Left and right at the bottom of the robot's cabinet, a rail ties two corner posts together and takes load from the deck. We need 100 a year.

Datum: the middle of the rail's length, at its underside. The posts' faces are at ±255 mm. Corner blocks support the rail from ±170 mm outward, and an M6 screw comes up through each at ±200. Two upright struts of 30 × 30 mm stand on top at ±105 mm, their lower ends 60 mm above the datum. Each has an M5 thread 16 mm deep in its end and must be held against lifting. Brackets in the corners above need M6 fixings at ±236 mm.

When the robot arm stops hard, a strut presses down or pulls up with about 1 kN. Between the outer panel and the electronics tray there are 32 mm of width. The positions of brackets and blocks should be adjustable when the frame is squared.

Fixings that can shift along the rail point to T-slot profile. A 30 × 60 mm section in 6063-T6, set on edge, fills the height under the struts and fits the width. It is bought as stock and sawn to 510 mm, and the slots take T-nuts for blocks and brackets without drilling.

Only the struts need holes. Each stands 65 mm from the edge of its supporting block, so the 1 kN bends the rail over a short length. To hold a strut against lifting, an M5 × 65 screw goes up through the whole rail. I counterbore 9.2 mm from below, just wider than the slot, so that the head sits on the slot's floor, 9 mm up. The screw then clamps 51 mm of rail and leaves 14 mm in the strut's thread, and no head stands proud of the underside.

CAD program (CadQuery, mm):

```python
"""Side rail. Its length runs along z and y points up; the origin is at mid-length, 30 mm above the underside."""

import cadquery as cq

CLEARANCE = {2: 2.4, 2.5: 2.9, 3: 3.4, 4: 4.5, 5: 5.5, 6: 6.6, 8: 9, 10: 11, 12: 13.5}
COUNTERBORE = {2: 4.4, 2.5: 5.2, 3: 6.2, 4: 7.6, 5: 9.2, 6: 11, 8: 14.5}

HALF, CELL, POST = 315, 30, 60  # profiles of the 30 series, slot 8
RAIL = 2 * (HALF - POST)
SLOT = [(4, 0), (4, 2), (8.25, 2), (8.25, 4.5), (3.75, 9)]  # half width, depth
BEAM_Y = 105
STRUT_SCREW = 5  # under each end of the deck's beams


def t_slot():
    """A slot along z that opens towards -y."""
    points = [(4, -1), *SLOT[1:], *[(-x, y) for x, y in SLOT[:0:-1]], (-4, -1)]
    return cq.Workplane("XY").polyline(points).close().extrude(RAIL / 2, both=True)


# A T-slot extrusion of 1 by 2 cells, along z.
rail = cq.Workplane("XY").box(CELL, 2 * CELL, RAIL).edges("|Z").fillet(2)

for turn, x, y in [
    (0, 0, -CELL),
    (90, CELL / 2, -CELL / 2),
    (90, CELL / 2, CELL / 2),
    (180, 0, CELL),
    (270, -CELL / 2, CELL / 2),
    (270, -CELL / 2, -CELL / 2),
]:
    rail = rail.cut(t_slot().rotate((0, 0, 0), (0, 0, 1), turn).translate((x, y, 0)))

bores = (
    cq.Workplane("XY")
    .pushPoints([(0, -CELL / 2), (0, CELL / 2)])
    .circle(2.1)
    .extrude(RAIL / 2, both=True)
)
room = (
    cq.Workplane("XY")
    .polyline([
        (12.8, -4.5), (12.8, 4.5), (8.25, 4.5), (3.75, 9),
        (-3.75, 9), (-8.25, 4.5), (-12.8, 4.5), (-12.8, -4.5),
        (-8.25, -4.5), (-3.75, -9), (3.75, -9), (8.25, -4.5),
    ])
    .close()
    .extrude(RAIL / 2, both=True)
)
rail = rail.cut(bores).cut(room)

# strut holes, from the rail's underside
result = (
    rail.copyWorkplane(cq.Workplane("XZ", origin=(0, -CELL, 0)))
    .pushPoints([(0, -BEAM_Y), (0, BEAM_Y)])
    .cboreHole(CLEARANCE[STRUT_SCREW], COUNTERBORE[STRUT_SCREW], SLOT[-1][1], 2 * CELL)
)
```
